- Each of two recesses in the face of a toy turret gets an upright fin in a bright colour, as decoration.
- The recess floor falls 19 degrees forward and is 1.4 mm thick. A slot in it, 19.8 mm long and 2.4 wide, runs fore and aft. Datum: the slot's rear end, at the floor's upper face.
- The fin must stay inside the turret's outline. Seen from the side, that runs from 11 mm above the datum through (4 ahead, 9.5 up) to (24 ahead, 8.5 down).
- The turret is open from below during assembly.
- Small fingers will pull at it, and it must not come out.
- Need: 200,000 a year.

A fin set in from the front could be pulled out again. This one comes up through the slot from inside, and a flange behind the floor holds it. To pull it out, a child would have to tear the flange through the slot.

The blade is 2.2 mm thick and 19.6 mm long, so it has 0.1 mm of play all round. It stands about 9 mm above the floor at the back. From there it slopes down with the turret's face and ends 0.4 mm above the floor at the front, inside the outline all the way.

The flange is 5.8 mm wide, 1.2 mm thick and lies at the floor's 19 degrees. It gives 1.7 mm of cement face on each side of the slot.

The fin is the same on both sides of its middle plane, so one shape fits both recesses. The mould parts on that plane. Coloured ABS needs no paint and cements to the turret.

The model, in CadQuery:

```python
"""Face fin."""

import math
import cadquery as cq

WALL = 1.4
LENS_FLANGE = 1.2
EYE_FLOOR = [(30, 120), (53.6, 111.9)]
FIN_T = 2.2
FIN_LINE = [(30.2, 128.8), (35.5, 126.8), (49.8, 113.6)]


def on_line(line, x):
    """The height at x of a line of (x, height) corners, carried on past its ends."""
    (x0, z0), (x1, z1) = next(((a, b) for a, b in zip(line, line[1:]) if x <= b[0]), line[-2:])
    return z0 + (z1 - z0) * (x - x0) / (x1 - x0)


def across_prism(outline, half_width=120):
    """An outline of (x, z) corners drawn to half_width on each side of y = 0."""
    return cq.Workplane("XZ").polyline(outline).close().extrude(half_width, both=True)


def make_face_fin():
    """Blade in a recess of the face, drawn with its middle plane at y = 0; its flange lies under the recess.

    X points ahead and Z up. The datum, the slot's rear end at the floor's upper face, is at x = 30.1, z = 120.
    """
    under = lambda x, t: (x, on_line(EYE_FLOOR, x) - t * math.hypot(1, (EYE_FLOOR[1][1] - EYE_FLOOR[0][1]) / (EYE_FLOOR[1][0] - EYE_FLOOR[0][0])))
    back, front = FIN_LINE[0][0], FIN_LINE[-1][0]
    blade = across_prism([*FIN_LINE, under(front, WALL), under(back, WALL)], FIN_T / 2)
    flange = across_prism([under(back - 1, WALL), under(front, WALL), under(front, WALL + LENS_FLANGE), under(back - 1, WALL + LENS_FLANGE)], 2.9)
    return blade.union(flange)


result = make_face_fin()
```
